Beside the lower front of a delivery robot's cabin there is a gap to close on the left, 800 times a year.

Positions are from the floor under the axle's middle, x to the rear, y outward. The cabin's side wall is at y = 194 to 195 here and ends below at z = 295. It can be screwed through from inside at (x, z) = (-125, 325) and (-35, 340). The part's face should be flush with the neighbouring side frame at y = 220. That frame's front edge leans from x = 11 at z = 276 to x = -8 at z = 391, and the part should follow it.

A lidar looks out below z = 276, and nothing may hang into its view. The part takes knocks from trolleys and hands, is wiped daily, and is seen from close by, so no fixings in the face.

A small closed cap is all that's needed, moulded in ABS with a 3 mm wall and painted like its neighbours.

Seen from the side it is a low wedge. It starts at x = -159, rises from z = 354 at the nose to 391 at the frame, and follows the frame's lean with a gap of 2 mm at the face, which the draft of both parts narrows to 1.2 mm at the rim. The lower edge is level at z = 276.5 at the face, so it also hides the cabin's lower edge. The draft takes it down by 0.4 mm, to z = 276.1 at the rim: from z = 276, the limit of the lidar's view, the rim would hang 0.4 mm into that view. This leaves a step of 0.5 mm to the frame's lower edge, between two rounded corners.

The rim is 24 mm deep and ends about 0.7 to 2.4 mm from the cabin wall, which leaves room for tolerances without a visible gap. The face's edge is rounded to 2.5 mm for wiping.

Two bosses stand on the inside and reach the cabin wall, so they set the distance and take thread-forming screws from within. Rim and bosses run the same way with draft, and the mould opens straight.

The model, in FreeCAD:

```python
"""Left foot, in its place on the robot. x and z are the brief's, but outward is -y here."""

import math
import FreeCAD as App
import Part
from FreeCAD import Vector

WALL = 3
CORNER_R = WALL / 2  # in the inside corners of the mouldings
DRAFT = 1
SEAM = 1  # half the gap to the side frame
BASE_W = 440
CABIN_FRONT = -213
CABIN_HALF = 193  # half width at the front face, before the draft
LONG_DRAFT = 0.6  # of the cabin's side wall and of the screw holes
SIDE_Y = BASE_W / 2
FRAME_TOP, FRAME_NOSE, FRAME_LEAN = 827, -80, 9.4  # the slanted leg starts at the nose and runs back on its way down
FRAME_DEPTH = 23
FRAME_EDGE = 2.5
SLOT_TOP = 276
FOOT_LOW = SLOT_TOP + 0.5  # at the face; the draft takes the rim 0.4 lower, and it must stay out of the lidar's view
FOOT_NOSE, FOOT_NOSE_TOP, FOOT_TOP, FOOT_R = -159, 354, 391, 10
BOSS_D = 7.5
PILOT_D = 2.8
PILOT_L = 13
TAPPING_CLEAR = 4
FOOT_BOSSES = [(-125, 325), (-35, 340)]


def tan(degrees):
    return math.tan(math.radians(degrees))


def outline(points, radii, y, by):
    """A polygon in x and z, anticlockwise, with one corner radius for each corner; then all of it is grown by an amount."""
    corners = [Vector(x, y, z) for x, z in points]
    arcs = []
    for i, (corner, r) in enumerate(zip(corners, radii)):
        back = (corners[i - 1] - corner).normalize()
        ahead = (corners[(i + 1) % len(corners)] - corner).normalize()
        inward = (back + ahead).normalize()
        centre = corner + inward * (r / math.sin(back.getAngle(ahead) / 2))
        start = centre + Vector(-back.z, 0, back.x) * (r + by)
        end = centre + Vector(ahead.z, 0, -ahead.x) * (r + by)
        arcs.append((start, centre - inward * (r + by), end))
    edges = []
    for i, (start, middle, end) in enumerate(arcs):
        edges.append(Part.Arc(start, middle, end).toShape())
        edges.append(Part.LineSegment(end, arcs[(i + 1) % len(arcs)][0]).toShape())
    return Part.Wire(edges)


def cabin_half(x):
    return CABIN_HALF + (x - CABIN_FRONT) * tan(LONG_DRAFT)


def screw_boss(at, direction, length):
    """A drafted boss that stands from at along direction, and its core pin: the pilot hole at the root, and a clearance step over it."""
    boss = Part.makeCone(BOSS_D / 2, BOSS_D / 2 - length * tan(0.7), length, at, direction)
    pilot = Part.makeCone(PILOT_D / 2 - PILOT_L * tan(LONG_DRAFT), PILOT_D / 2, PILOT_L, at, direction)
    step = length - PILOT_L
    clearance = Part.makeCone(TAPPING_CLEAR / 2 - step * tan(LONG_DRAFT), TAPPING_CLEAR / 2, step, at + direction * PILOT_L, direction)
    return boss, pilot.fuse(clearance)


def leg_x(z):
    """The slanted leg's front edge."""
    return FRAME_NOSE + (FRAME_TOP - z) * tan(FRAME_LEAN)


def side_bosses(places):
    """Bosses and pilots that reach from a left cover's inside to the cabin shell."""
    return [screw_boss(Vector(x, WALL - SIDE_Y, z), Vector(0, 1, 0), SIDE_Y - WALL - cabin_half(x + BOSS_D / 2)) for x, z in places]


def foot_body(inset=0):
    points = [(FOOT_NOSE, FOOT_LOW), (leg_x(FOOT_LOW) - 2 * SEAM, FOOT_LOW), (leg_x(FOOT_TOP) - 2 * SEAM, FOOT_TOP), (FOOT_NOSE, FOOT_NOSE_TOP)]
    radii = (FOOT_R, 4 + inset / 2, FOOT_R, FOOT_R)
    face_y = inset - SIDE_Y
    depth = FRAME_DEPTH + 1 + inset
    face = outline(points, radii, face_y, -inset)
    rim = outline(points, radii, face_y + depth, depth * tan(DRAFT) - inset)
    body = Part.makeLoft([face, rim], True, True)
    edges = [e for e in body.Edges if e.CenterOfMass.y < face_y + 0.01]
    return body.makeFillet(CORNER_R if inset else FRAME_EDGE, edges)


def make_left_foot():
    foot = foot_body().cut(foot_body(WALL))
    for boss, pilot in side_bosses(FOOT_BOSSES):
        foot = foot.fuse(boss).removeSplitter().cut(pilot)
    return foot.removeSplitter()


result = make_left_foot()
Part.show(result)
```
